- Outer side cover of a tracked pool cleaner. It ties the brush axles to the hull and carries one end of the lifting handle.
- Datum: the floor at mid-machine; y along, z up, x outward.
- Brush axles: 10 mm, ends at x 196, tapped M5, at y ±165, z 45. Each has a 13 mm end bush.
- Hull: side at x 164. Collars on it hold 9.4 mm sockets, open from x 164 outward, at (y, z) = (±76, 50), (±76, 109), (±78, 166). They end at x 169, those at (±76, 109) at x 193.6. Screw seats at x 175, at (±53.5, 208).
- Track: x 170 to 193. It runs over a drive pulley at (0, 130), under two guide rollers and round pulleys on the brush axles, everywhere 39 mm from a pulley's axis to its middle line. It and the brushes must reach the floor.
- Guide rollers: 36 mm, on the long collars at (±76, 109), out to x 193.5. The plate takes their end thrust.
- Handle slider: 26 × 12.7 mm, travels ±40 along y at z 208.
- Its release button: 28 mm wide, pressed down 5 mm; guides at (±32, 224) and (±36, 176); two 7 × 22 mm springs at y ±52.
- Handle arms sweep from x 213 outward.
- Load: 145 N at the slider, or between hull and axles.
- 6,000 a year; sun, chlorine.

Two load paths meet here: hull to axles, and handle to hull, 145 N each. A ribbed shell in injection-moulded ASA, 3 mm thick, takes both and draws in one direction.

Six hollow spigots enter the hull's sockets and carry the shear, about 24 N each if they share evenly. The two upper screws hold the plate on, but have less play than the spigots, 0.15 mm a side against 0.2. They may thus bear first, at worst one alone with all 145 N, as the slider can stand close to it: 145 / (4.2 × 3) = 12 MPa on the edge of the hole, which ASA stands. Axle sockets sit behind two raised lobes, whose faces at x 205 clear the handle.

The lower edge stops at z 19, and the rim is cut away where track and brushes pass. A long rib at z 86 and a short one at z 169, where the track crosses the drive pulley, end 1 mm from the track's edge and keep it on its pulleys; a third, at z 34, stiffens the plate.

The slider runs in a slot of 120 × 13 mm. The two upper screws sit deep in the slot's ends, clear of the slider, so they are driven from outside without holes of their own. Guide posts and spring pockets for the button stand on the inner face and leave the mould in the same direction.

CAD program (FreeCAD, mm):

```python
"""Side plate."""

import math
import FreeCAD as App
import Part
from FreeCAD import Vector

WALL = 3
DRAFT, PIN_DRAFT = 1, 0.6
CLEAR = 4.5
PILOT_SMALL = 2.3
BOSS_D = 9
SIDES = (1, -1)
BRUSH_Y, BRUSH_R = 165, 45
AXLE_END = 196
AXLE_THREAD = 5
DRIVE_Z = 130
ROLLER_Y = 76
ROLLER_Z = 109
TRACK_X, TRACK_W, TRACK_T = 170, 23, 4
LUG_H = 4
PITCH_R = BRUSH_R - LUG_H - TRACK_T / 2
END_BUSH_D = 13
HULL_X = 164
PLATE_SPIGOTS = [(76, 50), (ROLLER_Y, ROLLER_Z), (78, 166)]
EAR_X = 175
PLATE_X, LOBE_X, PLATE_RIM, PLATE_EDGE = 201, 205, 165, 10
PLATE_OUTLINE = [(199, 19, 12), (201, 56, 40), (146, 114, 40), (111, 129, 14), (97, 178, 120), (56, 251, 30)]  # y, z, radius
TOWER_LEAN = (220, 186)  # above this height the face curves in, to this x
LOBE_OUTLINE = [(197, 21, 10), (199, 55, 38), (143, 113, 7), (118, 66, 90), (110, 21, 7)]
SLOT_Z = 208
SLOT_H = 13
SLOT_L, DIMPLE_Z, GROOVE_ENDS = 120, 115, (32, 190)
EAR_Y = (SLOT_L - SLOT_H) / 2
BUTTON_W = 28
BUTTON_BACK = 174
BUTTON_SILL = 231
COMB_X, COMB_Y, COMB_Z, UPPER_GUIDE, LOWER_GUIDE = 179, 56, 186, (32, 224), (36, 176)
GUIDE_PLACES = [(s * y, z) for y, z in (UPPER_GUIDE, LOWER_GUIDE) for s in SIDES]
SPRING_D = 7
SPRING_L = 22
SPRING_Y = 52
SPRING_X = COMB_X + WALL + SPRING_D / 2 + 0.5


def lean(height, degrees=DRAFT):
    return abs(height) * math.tan(math.radians(degrees))


def peg(d, z0, z1, draft=DRAFT):
    """A boss or core pin, d across at its free end z0, which thickens toward z1."""
    ends = sorted([(z0, d / 2), (z1, d / 2 + lean(z1 - z0, draft))])
    base = Vector(0, 0, ends[0][0])
    if draft:
        return Part.makeCone(ends[0][1], ends[1][1], abs(z1 - z0), base)
    return Part.makeCylinder(d / 2, abs(z1 - z0), base)


def pilot(d, floor, mouth):
    """The cored hole of a thread-forming screw, tapered just enough to leave its pin."""
    return peg(d + 0.1 - 2 * lean(mouth - floor, PIN_DRAFT), floor, mouth, PIN_DRAFT)


def outline(points, z, inset=0):
    """A wire at height z, `inset` within counterclockwise corners (u, v) or (u, v, radius)."""
    corners = [Vector(p[0], p[1], z) for p in points]
    stops = []
    for i, (u, v, *radius) in enumerate(points):
        a = (corners[i] - corners[i - 1]).normalize()
        b = (corners[(i + 1) % len(corners)] - corners[i]).normalize()
        outward = Vector(a.y + b.y, -a.x - b.x, 0) * (1 / (1 + a.dot(b)))
        corner = corners[i] - outward * inset
        if radius:
            bend = a.cross(b).z
            side = math.copysign(1, bend)
            r = radius[0] - side * inset
            half = math.atan2(abs(bend), a.dot(b)) / 2
            reach = r * math.tan(half)
            # The circle starts opposite the arc, which keeps the seam of the swept face away from it
            circle = Part.Circle(corner - outward * (side * r), Vector(0, 0, side), r)
            circle.XAxis = outward * -side
            arc = Part.ArcOfCircle(circle, math.pi - half, math.pi + half).toShape()
            stops.append((corner - a * reach, corner + b * reach, arc))
        else:
            stops.append((corner, corner, None))
    edges = []
    for i, (start, end, arc) in enumerate(stops):
        edges.append(Part.LineSegment(stops[i - 1][1], start).toShape())
        if arc:
            edges.append(arc)
    return Part.Wire(edges)


def both_ways(points):
    return points + [(-p[0], *p[1:]) for p in reversed(points)]


def slab(points, z0, z1, draft=0, inset=0):
    """An outline raised from z0 to z1, narrowing on its way."""
    rows = sorted([(z0, inset), (z1, inset + lean(z1 - z0, draft))])
    return Part.makeLoft([outline(points, z, d) for z, d in rows], True, True)


def block(x0, x1, y0, y1, z0, z1, draft=0):
    """A box of this size at z0, which narrows toward z1."""
    if draft:
        return slab([(x0, y0), (x1, y0), (x1, y1), (x0, y1)], z0, z1, draft)
    return Part.makeBox(x1 - x0, y1 - y0, abs(z1 - z0), Vector(x0, y0, min(z0, z1)))


def plate_half(inset=0):
    """Half of a side plate's outside, or what lies `inset` within it; drawn in (y, z) and raised along x."""
    form = slab(both_ways(PLATE_OUTLINE), PLATE_RIM, PLATE_X - inset, DRAFT, inset)
    (start, to), top = TOWER_LEAN, PLATE_OUTLINE[-1][1]
    face_z, end_y, end_z = PLATE_X - inset, top + 2, to - inset * 1.4
    run, drop = end_y - start, face_z - end_z
    radius = (run ** 2 + drop ** 2) / (2 * drop)
    angle = math.atan2(drop, run)
    p0 = Vector(-120, start, face_z)
    middle = Vector(-120, start + radius * math.sin(angle), face_z - radius * (1 - math.cos(angle)))
    p1 = Vector(-120, end_y, end_z)
    arc = Part.Arc(p0, middle, p1).toShape()
    rest = Part.makePolygon([p1, Vector(-120, end_y, LOBE_X), Vector(-120, start, LOBE_X), p0])
    above = Part.Face(Part.Wire([arc] + rest.Edges)).extrude(Vector(240, 0, 0))
    form = form.cut(above).removeSplitter()
    rim = [e for e in form.Edges if e.BoundBox.ZMin > PLATE_RIM + 5
           and (abs(e.CenterOfMass.y - start) > 0.01 or abs(e.CenterOfMass.x) > 1)]
    form = form.makeFillet(PLATE_EDGE - inset, rim)
    half = form.common(block(0, 240, 0, 280, PLATE_RIM - 10, LOBE_X + 10))
    lobe = slab(LOBE_OUTLINE, PLATE_X - 9, LOBE_X - inset, 2, inset)
    lobe = lobe.makeFillet(5 - inset, [e for e in lobe.Edges if e.BoundBox.ZMin > LOBE_X - inset - 0.1])
    return half.fuse(lobe).removeSplitter()


def track_room():
    """What the side plate's rim leaves open for the track and the brushes."""
    top = 2 * BRUSH_R + 3
    return block(-240, 240, -20, top + 1.5, PLATE_RIM - 1, TRACK_X + TRACK_W + 1, 3)


def button_notch():
    half, low, high = BUTTON_W / 2 + 1, BUTTON_SILL, BUTTON_SILL + 40
    return slab([(-half, low, 2), (half, low, 2), (half, high, 2), (-half, high, 2)], PLATE_X + 1, BUTTON_BACK - 1, DRAFT)


def slot_well():
    """The way from an end of the slider's slot down to the seat of a side plate screw."""
    seat, inside = EAR_X + WALL, PLATE_X - WALL
    well = Part.makeCone(SLOT_H / 2 - lean(inside - seat), SLOT_H / 2, inside - seat, Vector(0, 0, seat))
    return well.fuse(Part.makeCylinder(SLOT_H / 2, WALL, Vector(0, 0, inside)))


def slider_slot():
    """The slot through the face, with round ends."""
    x, r, y, z = EAR_Y, SLOT_H / 2, SLOT_Z, PLATE_X - WALL
    wire = Part.Wire([
        Part.LineSegment(Vector(-x, y - r, z), Vector(x, y - r, z)).toShape(),
        Part.Arc(Vector(x, y - r, z), Vector(x + r, y, z), Vector(x, y + r, z)).toShape(),
        Part.LineSegment(Vector(x, y + r, z), Vector(-x, y + r, z)).toShape(),
        Part.Arc(Vector(-x, y + r, z), Vector(-x - r, y, z), Vector(-x, y - r, z)).toShape(),
    ])
    return Part.Face(wire).extrude(Vector(0, 0, WALL))


def at_slot_ends(shape):
    """The shape at both ends of the slider's slot, each turned outward."""
    shape = shape.translated(Vector(EAR_Y, SLOT_Z, 0))
    return [shape, shape.rotated(Vector(0, SLOT_Z, 0), Vector(0, 0, 1), 180)]


def make_side_plate():
    inside, root, rib_tip = PLATE_X - WALL, PLATE_X - 1, TRACK_X + TRACK_W + 1
    spigots = [Vector(s * y, z, 0) for y, z in PLATE_SPIGOTS for s in SIDES]
    guides = [Vector(y, z, 0) for y, z in GUIDE_PLACES]
    axles, pockets = ([Vector(s * y, z, 0) for s in SIDES] for y, z in ((BRUSH_Y, BRUSH_R), (SPRING_Y, COMB_Z - SPRING_L)))
    half_plate = plate_half().cut(plate_half(WALL)).cut(track_room())
    plate = half_plate.fuse(half_plate.mirror(Vector(0, 0, 0), Vector(1, 0, 0))).removeSplitter()

    # Hollow spigots that carry the hull's weight, thrust rings for the rollers, and ribs, of which the upper two keep the track on
    ring = peg(23, rib_tip, root).cut(peg(18, inside, TRACK_X))
    rings = [ring.translated(Vector(s * ROLLER_Y, ROLLER_Z, 0)) for s in SIDES]
    ribs = [block(-reach, reach, z - 1, z + 1, root, rib_tip, DRAFT) for reach, z in ((104, 34), (104, 86), (34, DRIVE_Z + PITCH_R))]
    plate = plate.fuse([peg(BOSS_D, HULL_X, root, 0.6).translated(at) for at in spigots] + rings + ribs).removeSplitter()
    plate = plate.cut([peg(4, inside - 1, HULL_X, PIN_DRAFT).translated(at) for at in spigots]).removeSplitter()

    # Axle sockets, each with a notch for its bush's lug and a sunk screw hole
    socket = Part.makeCone(9, 9.2, LOBE_X - 1 - (AXLE_END - 3), Vector(0, 0, AXLE_END - 3))
    socket = socket.cut(Part.makeCylinder(END_BUSH_D / 2, 3, Vector(0, 0, AXLE_END - 3)))
    socket = socket.cut(block(-2.2, 2.2, 0, 12, AXLE_END - 4, AXLE_END))
    plate = plate.fuse([socket.translated(at) for at in axles]).removeSplitter()
    screw = peg(10.4, AXLE_END + WALL, LOBE_X + 1).fuse(peg(AXLE_THREAD + 0.5, AXLE_END - 1, LOBE_X, 0))
    plate = plate.cut([screw.translated(at) for at in axles]).removeSplitter()

    # A screw seat on half a tube behind each end of the slider's slot
    bracket = peg(SLOT_H + 4.2, EAR_X, root).common(block(0, SLOT_H, -SLOT_H, SLOT_H, root, EAR_X, DRAFT))
    bracket = bracket.fuse(peg(SLOT_H - 2, EAR_X, EAR_X + WALL))
    plate = plate.fuse(at_slot_ends(bracket)).removeSplitter()
    plate = plate.cut(at_slot_ends(slot_well()) + at_slot_ends(peg(CLEAR, EAR_X, EAR_X + WALL, 0))).removeSplitter()

    # Slot of the handle's slider, notch of its button, a round dimple, and a fine groove down the middle
    low, high = GROOVE_ENDS
    plate = plate.cut(block(-1, 1, low, high, PLATE_X + 0.1, PLATE_X - 0.5, 45)).removeSplitter()
    dimple = peg(19, PLATE_X - 0.6, PLATE_X + 1, 45).translated(Vector(0, DIMPLE_Z, 0))
    plate = plate.cut([slider_slot(), button_notch(), dimple]).removeSplitter()

    # Guides and spring pockets of the button
    guide = peg(8, COMB_X + WALL + 0.2, root - 1, 0.6).fuse(peg(6, COMB_X - 0.2, COMB_X + WALL + 1, 0))
    half = SPRING_D / 2 + 0.6
    pocket = slab(both_ways([(half + 2.4, -2.4), (half + 2.4, 16), (half, 16), (half, 0)]), root, COMB_X + WALL + 0.3, 0.6)
    pocket = pocket.fuse(block(-1, 1, -1, 15, root, SPRING_X + half, 0.6))
    plate = plate.fuse([guide.translated(at) for at in guides] + [pocket.translated(at) for at in pockets]).removeSplitter()
    stop = block(-1.4, 1.4, -7.5, 8, root, inside - 6, PIN_DRAFT)
    plate = plate.fuse([stop.translated(Vector(s * (COMB_Y + 1.5), COMB_Z, 0)) for s in SIDES]).removeSplitter()
    plate = plate.cut([pilot(PILOT_SMALL, inside - 2, COMB_X - 1).translated(at) for at in guides])
    return plate.removeSplitter()


result = make_side_plate()
Part.show(result)
```
